To raise the motor under a router table, the user grips one of two handles that hang from the motor's cast arms, and pushes up with as much as 150 N. The arm offers a flat underside 35 mm wide with a square recess, 10.4 mm across and 2.5 deep, round an M5 thread that runs on for 10.5 mm above it; an M5 socket screw, with a head 8.5 mm across, comes from below. Toward the motor there is 21 mm of room from the thread's axis, and 60,000 handles are needed a year.

A hand has to close round it and push upward, so I make a hanging grip 78 mm long and 35 x 38 mm in section, with 13 mm corners and an 8 mm round at the lower end. Its half depth of 19 mm fits the 21 mm of room.

The push goes straight through the walls into the arm, so the screw carries none of it. A hollow moulding of glass-filled nylon with 2.5 mm walls is enough, and it cools faster in the mould than a solid grip, without sink marks.

A tube runs up the middle for the screw and its key. It is 9.5 mm wide, to pass the 8.5 mm head, and ends at a 4 mm floor that the head clamps. An M5x16 screw then has 9.5 mm in the arm's thread. One screw alone would let the grip twist, so a 10 mm square spigot, tapered by 5 degrees, enters the recess.

The model, in CadQuery:

```python
"""Handle."""

import cadquery as cq

M5_HOLE = 5.5
DRAFT, CORE_DRAFT = 1, 0.6
WALL = 2.5
HANDLE_W = 35
HANDLE_D = 38
HANDLE_R = 13
HANDLE_H = 78
HANDLE_ROUND = 8
HANDLE_FLOOR = 4
HANDLE_BORE = 9.5
HANDLE_KEY = 10
HANDLE_KEY_H = 2.5


def down(z=0):
    """A workplane that extrudes downward; its y is the piece's -y."""
    return cq.Workplane(cq.Plane(origin=(0, 0, z), xDir=(1, 0, 0), normal=(0, 0, -1)))


def rounded_rect(width, depth, radius):
    return cq.Sketch().rect(width, depth).vertices().fillet(radius)


def handle_plan(inset=0):
    return rounded_rect(HANDLE_W - 2 * inset, HANDLE_D - 2 * inset, HANDLE_R - inset)


outside, inside = handle_plan(), handle_plan(WALL)
handle = (
    down()
    .placeSketch(outside)
    .extrude(HANDLE_H, taper=DRAFT)
    .faces("<Z")
    .edges()
    .fillet(HANDLE_ROUND)
)
room = (
    down()
    .placeSketch(inside)
    .extrude(HANDLE_H - WALL, taper=DRAFT)
    .faces("<Z")
    .edges()
    .fillet(HANDLE_ROUND - WALL)
)
post = down().circle((HANDLE_BORE + 4) / 2).extrude(HANDLE_H - 1, taper=-CORE_DRAFT)
bore = (
    down(-HANDLE_FLOOR)
    .circle(HANDLE_BORE / 2)
    .extrude(HANDLE_H - HANDLE_FLOOR, taper=-CORE_DRAFT)
)
# a square spigot keeps it from turning
key = (
    cq.Workplane("XY")
    .placeSketch(rounded_rect(HANDLE_KEY, HANDLE_KEY, 2))
    .extrude(HANDLE_KEY_H, taper=5)
)

result = (
    handle.cut(room)
    .union(post)
    .cut(bore)
    .union(key)
    .faces(">Z")
    .workplane(origin=(0, 0, 0))
    .hole(M5_HOLE)
)
```
